A fixed abutment for the screw that tensions a toothed belt.

- Datum: z = 0 at the underside of an 8 mm deck, x along the tensioning screw, and the origin where the abutment is centred.
- The screw is M4 with a cap head 7 across. Its axis lies at z = -5, y = 0. It pulls a slide toward the abutment, and must turn freely in it.
- The slide's front comes as near as x = 11.
- A round flange, 80 across and 12 deep, hangs from the deck with its centre at x = -27, y = 47.
- The deck can be drilled, and its top face is free for screw heads.
- Pull on the screw: up to 100 N.
- Clean, dry air inside a body. 2,000 a year.

This only has to be a solid block in the right place, so it is a 24 mm length sawn from 10 mm square 6061 bar. Nothing is milled. The holes are drilled and tapped in a jig, and tumbling takes off the burrs.

The 10 mm section puts the screw's 4.5 mm clearance hole in the middle, 5 mm below the deck. The 7 mm head bears fully on the front face. The back ends at x = 5, which leaves 6 mm to the slide at its nearest.

Two M4 threads run right through, 8 mm either side of the screw, for screws from the deck's top. They clear the cross hole and stop the block from turning. The pull acts 5 mm below the deck: 100 × 5 = 500 Nmm, which two M4 screws hold easily. At 24 mm long, the nearest corner passes the round flange with 1.3 mm to spare.

The model, in FreeCAD:

```python
"""Jack lug."""

import FreeCAD as App
import Part
from FreeCAD import Vector

LUG_SCREWS = (-8, 8)
PITCH = {2: 0.4, 3: 0.5, 4: 0.7, 5: 0.8, 6: 1, 8: 1.25}
CLEAR = {2: 2.4, 3: 3.4, 4: 4.5, 5: 5.5, 6: 6.6, 8: 9}
DOWN = Vector(0, 0, -1)
BACK = Vector(1, 0, 0)


def hole(part, points, way, d, depth):
    return part.cut([Part.makeCylinder(d / 2, depth, Vector(*p), way) for p in points])


def tapped(part, points, way, m, depth, drilled=None):
    """A thread at its major diameter; a blind one is drilled deeper."""
    part = hole(part, points, way, m, depth)
    if drilled:
        part = hole(part, points, way, m - PITCH[m], drilled)
    return part


part = Part.makeBox(10, 24, 10, Vector(-5, -12, -10))
part = hole(part, [(-5, 0, -5)], BACK, CLEAR[4], 10)
part = tapped(part, [(0, y, 0) for y in LUG_SCREWS], DOWN, 4, 10)

result = part
Part.show(result)
```
